Design the nose piece that holds four line sensors and a small board under a robot's deck. Datum: deck underside, z up, x from the centre line, nose toward −y, in mm. The floor is at z = −53.5.

- Deck: front edge of radius 138 about (0, 73), with 42 corners into sides at x = ±75.5. M3 screws at (±19.05, −57.15); keep the holes at (±6.35, −57.15) open.
- Sensor blocks: at ±5.5° and ±13° about (0, 73), back faces at radius 137.8. Each is 10 wide, with an M2 screw at z = −31.5 that moves 2 up and 3 down. A lip 5 deep and 3.5 high, its top 15 above the screw, reaches back and must be guided.
- Board: top at z = −5, M3 screws at (±25.4, −44.45).
- 22 thin leads pass from front to back.
- A trimming tool passes at x = ±56.8, z = −20.

A sensor may be knocked back with 20 N, as low as z = −48.5. Yearly need: 200.

The knock decides the shape. I use a 3.2 mm wall that follows the deck's edge and curves back at both corners, under a 3.5 mm flange. It is PLA, printed on the flange, with supports in the window.

The window, 96 x 13 mm, passes the leads, but it leaves the load to its two ends, where it pulls across the layers. A rib behind each end runs up into the flange. If 3 mm of rib and wall worked alone there, an outer sensor's knock would give about 20 MPa; the curved wall beside them shares it.

Each sensor gets a flat tab 5 mm thick. A slot gives the 5 mm of screw travel, and a notch 10.5 mm wide guides the block's lip.

At the screws, bosses thicken the flange to 5 mm for brass inserts. Two of them reach back as posts for the board. A cut-out frees the middle deck holes, and two 3.4 mm holes let the trimming tool through.

The part in CadQuery (millimetres):

```python
"""Sensor carrier."""

import math
import cadquery as cq

GRID, GRID_HOLE = 12.7, 3.8
DECK_W, DECK_T, DECK_TOP = 151, 3, 56.5
UNDER = DECK_TOP - DECK_T
NOSE_Y, NOSE_R, CORNER_R, TAIL_Y = -65, 138, 42, 40.5
NOSE_CENTRE = NOSE_Y + NOSE_R
FIRST_ROW = -4.5 * GRID
BED_CHAMFER = 0.4
FLANGE_T = 5
INSERT_D = 4
NEUTRAL_Z = -16
TYRE_D = 67
AXLE_Z = TYRE_D / 2
MOUNT_X = 72.8
CARRIER_INSET, CARRIER_WALL, CARRIER_H, CARRIER_END = 0.5, 3.2, 32, -39
CARRIER_FLANGE, CARRIER_FLANGE_T, BOSS_D = 13, 3.5, 9
WINDOW_W, WINDOW_TOP, SILL, WINDOW_R = 96, 50, 37, 2
RIB_T, RIB_FRONT, RIB_BACK = 5, -53.5, -43  # a rib behind each end of the window takes a knock on the sensors into the flange
CARRIER_HOLES = [(x * GRID, FIRST_ROW) for x in (-1.5, 1.5)]
PAD_R, PAD_T, PAD_W, PAD_BOTTOM = 137.8, 5, 10, 16  # a flat tab behind each sensor
NEUTRAL_HOLE = 3.4  # lets a trimming tool through to each servo's standstill trimmer
SENSOR_ANGLES = (-13, -5.5, 5.5, 13)
BLOCK_LIP = 3.5
BLOCK_PLAY = 0.25
BLOCK_DROP, BLOCK_RISE = 3, 2  # sets the tips 3 to 8 above the floor
SENSOR_SCREW_Z = 22
M2_CLEAR = 2.4
COMPARATOR_Y = -2 * GRID
COMPARATOR_HOLES = [(x * GRID, 1.5 * GRID) for x in (-2, 2)]
POSTS, POST_ARM = [(x, COMPARATOR_Y - y) for x, y in COMPARATOR_HOLES], 8


def deck_outline(inset=0):
    """A flat arc with round corners at the nose, straight sides and a half-round tail."""
    half, radius, corner = DECK_W / 2 - inset, NOSE_R - inset, CORNER_R - inset
    # centre of the round corner, and where it meets the nose's arc
    x, drop = half - corner, math.sqrt((radius - corner) ** 2 - (half - corner) ** 2)
    y = NOSE_CENTRE - drop
    reach = radius / (radius - corner)
    nose_x, nose_y = x * reach, NOSE_CENTRE - drop * reach
    return (
        cq.Workplane("XY")
        .moveTo(-nose_x, nose_y)
        .threePointArc((0, NOSE_Y + inset), (nose_x, nose_y))
        .tangentArcPoint((half, y), relative=False)
        .lineTo(half, TAIL_Y)
        .threePointArc((0, TAIL_Y + half), (-half, TAIL_Y))
        .lineTo(-half, y)
        .tangentArcPoint((-nose_x, nose_y), relative=False)
        .close()
    )


def station(angle, z=0):
    """The face of the carrier's tab for one sensor; -y points away from the robot."""
    place = cq.Location((0, NOSE_CENTRE, z), (0, 0, 1), angle) * cq.Location((0, -PAD_R, 0))
    return cq.Workplane(cq.Plane(place))


def nose_band(width, depth):
    """A strip inside the deck's front edge, hanging from z = 0."""
    front = cq.Workplane("XY").center(0, CARRIER_END - DECK_W / 2).rect(DECK_W, DECK_W).extrude(-depth)
    return (
        deck_outline(CARRIER_INSET).extrude(-depth)
        .cut(deck_outline(CARRIER_INSET + width).extrude(-depth))
        .intersect(front)
    )


carrier = nose_band(CARRIER_WALL, CARRIER_H)

for s in (-1, 1):  # ribs, rounded by the window's corners
    carrier = carrier.union(
        cq.Workplane("YZ")
        .workplane(offset=s * (WINDOW_W / 2 - WINDOW_R + RIB_T / 2))
        .polyline([(RIB_FRONT, -CARRIER_FLANGE_T), (RIB_FRONT, -CARRIER_H), (RIB_BACK, -CARRIER_FLANGE_T)])
        .close()
        .extrude(RIB_T / 2, both=True)
    )

window = (
    cq.Workplane("XZ", origin=(0, 0, (WINDOW_TOP + SILL) / 2 - UNDER))
    .rect(WINDOW_W, WINDOW_TOP - SILL)
    .extrude(-NOSE_Y)
    .edges("|Y")
    .fillet(WINDOW_R)
)
carrier = carrier.cut(window).union(nose_band(CARRIER_FLANGE, CARRIER_FLANGE_T))

# bosses for the deck's screws, and the comparator's posts
bosses = cq.Workplane("XY").pushPoints(CARRIER_HOLES).circle(BOSS_D / 2).extrude(-FLANGE_T)
posts = (
    cq.Workplane("XY")
    .pushPoints([(x, y - POST_ARM / 2) for x, y in POSTS])
    .slot2D(POST_ARM + BOSS_D, BOSS_D, 90)
    .extrude(-FLANGE_T)
)
carrier = carrier.union(bosses).union(posts)

# holes for the inserts, with a lead-in: the deck's from above, the comparator's from below
from_below = cq.Workplane(cq.Plane(origin=(0, 0, -FLANGE_T), xDir=(1, 0, 0), normal=(0, 0, -1)))
carrier = (
    carrier.copyWorkplane(cq.Workplane("XY"))
    .pushPoints(CARRIER_HOLES)
    .cskHole(INSERT_D, INSERT_D + 2 * BED_CHAMFER, 90, depth=FLANGE_T)
    .copyWorkplane(from_below)
    .pushPoints([(x, -y) for x, y in POSTS])
    .cskHole(INSERT_D, INSERT_D + 2 * BED_CHAMFER, 90, depth=FLANGE_T)
)

# keeps the deck's middle holes open
carrier = carrier.cut(
    cq.Workplane("XY")
    .center(0, FIRST_ROW - GRID_HOLE / 2 + GRID / 2)
    .rect(2 * GRID, GRID)
    .extrude(-FLANGE_T)
    .edges("|Z")
    .fillet(3)
)

for a in SENSOR_ANGLES:
    tab = station(a, PAD_BOTTOM - UNDER).box(PAD_W, PAD_T, SILL - PAD_BOTTOM, centered=(True, False, False))
    # notches that guide the blocks
    notch = station(a, SILL - UNDER - BLOCK_LIP - BLOCK_DROP).box(
        PAD_W + 2 * BLOCK_PLAY, 4 * PAD_T, BLOCK_LIP + BLOCK_DROP, centered=(True, True, False)
    )
    slot = (
        station(a, SENSOR_SCREW_Z - UNDER + (BLOCK_RISE - BLOCK_DROP) / 2)
        .transformed(rotate=(90, 0, 0))
        .slot2D(BLOCK_RISE + BLOCK_DROP + M2_CLEAR, M2_CLEAR, 90)
        .extrude(2 * PAD_T, both=True)
    )
    carrier = carrier.union(tab).cut(notch).cut(slot)

carrier = carrier.cut(
    cq.Workplane("XZ", origin=(0, 0, AXLE_Z - UNDER))
    .pushPoints([(s * (MOUNT_X + NEUTRAL_Z), 0) for s in (-1, 1)])
    .circle(NEUTRAL_HOLE / 2)
    .extrude(-NOSE_Y)
)

result = carrier
```
